To make an overload relay trip sooner when a phase is lost, a sliding bar has to be held back by the coldest of three live bimetal tips and so hold one end of a lever. From the middle of the cold left tip, tips lie at 0, 10.3 and 20.6 mm to the right, 1.2 mm thick, 4 mm high, leaning 3.5° and bending right; the lever's 2 mm pin lies at 29.1 mm, 5 mm down, is pressed right with up to 1.5 N, and rises by about 0.9 mm as the lever turns. A driving bar takes the right of each tip and the space from 3.5 mm up, or from 2.3 mm down near the lever; guides lie 6.5 mm down beside the tips, the slot is 2 mm deep, tips reach about 230 °C and need 8 mm of creepage, and 50,000 are needed yearly.

A lug to the left of every tip does the sensing: the bar can move right only as far as the coldest strip lets it. When that strip stays put, the lever's pin is held and the lever turns instead of travelling along.

The pin is always pressed to the right, so it needs a face on that side only. A 2 mm wide hook provides it, touching the pin at rest, and the notch is open at the top. A close round hole would jam when the pin rises 0.9 mm.

The bar is injection moulded in PPS-GF40, since 230 °C at the tips would melt PBT. It is 1.6 mm thick, with 0.2 mm of play on each face of the slot. Its spine keeps 1.5 mm below the tips, which makes the surface path between two of them about 12 mm. If one cold tip takes the whole load, its 1.4 mm lug sees 1.5 × 3.5 / (1.6 × 1.4² / 6) = 10 MPa.

CAD program (build123d, mm):

```python
"""Follower bar. Its lugs lie behind the three tips: the coldest strip holds it back. A spring on the lever keeps the lever's pin on its hook.
Right is +X and up is +Z. The middle of the cold left tip is at x = 5.49, z = 0; y = 0 is the middle of the slot's depth"""

from math import radians, tan
from build123d import *

DRAFT = 0.55
PLAY = 0.2
PITCH = 10.3
POLES = [9.25 + i * PITCH for i in range(3)]  # middle planes of the brass brackets that carry the bimetal strips
BRACKET_T = 1.3
BIMETAL_T = 1.2
BIMETAL_ROOT = -51
LEAN = 3.5
STRIPS = [x - (BRACKET_T + BIMETAL_T) / 2 for x in POLES]
BAR_ENDS = (3.4, 37.6)
BAR_Y = -10
BAR_T = 1.6
SPINE = (3.5, 6.4)
BAR_LUG = 1.4
STRIP_TIPS = [x - (BAR_Y - BIMETAL_ROOT) * tan(radians(LEAN)) for x in STRIPS]
LUG_AT = (BIMETAL_T + BAR_T * tan(radians(LEAN))) / 2
LINK = (34.6, 53.5)
LINK_PIN = 2


def rect(u0, u1, v0, v1):
    return [(u0, v0), (u1, v0), (u1, v1), (u0, v1)]


def pad(axis, start, end, outline, taper=DRAFT, mode=Mode.ADD):
    """Sketches an outline across an axis and extrudes it from start to end, narrowing by the draft."""
    plane, way = {"x": (Plane.YZ, 1), "y": (Plane.XZ, -1), "z": (Plane.XY, 1)}[axis]
    plane, depth = plane.offset(way * start), way * (end - start)
    with BuildPart(mode=Mode.PRIVATE) as feature:
        with BuildSketch(plane):
            Polygon(*outline, align=None) if isinstance(outline, list) else add(outline)
        extrude(amount=depth)
        if taper:
            draft(feature.faces() - feature.faces().filter_by(plane), plane, taper if depth > 0 else -taper)
    add(feature.part, mode=mode)


def pocket(axis, start, end, outline, taper=DRAFT):
    pad(axis, start, end, outline, taper, Mode.SUBTRACT)


def comb(side):
    """A lug beside each live tip, on a spine that stands off them for 12 mm of creepage."""
    pad("y", -BAR_T / 2, BAR_T / 2, rect(BAR_ENDS[0], LINK[0] - 2.6, side * SPINE[0], side * SPINE[1]), 0)
    for x in STRIP_TIPS:
        pad("y", -BAR_T / 2, BAR_T / 2, rect(x + side * LUG_AT, x + side * (LUG_AT + BAR_LUG), side * SPINE[0], side * (PLAY - SPINE[0])), 0)


hook = LINK[0] + LINK_PIN / 2
with BuildPart() as bar:
    comb(-1)
    pad("y", -BAR_T / 2, BAR_T / 2, rect(30.2, BAR_ENDS[1], -7.9, -2.6), 0)
    pocket("y", -BAR_T, BAR_T, [(30.2, 0), (30.2, -4.7), (33, -6.3), (hook, -6.3), (hook, 0)], 0)

result = bar.part
```
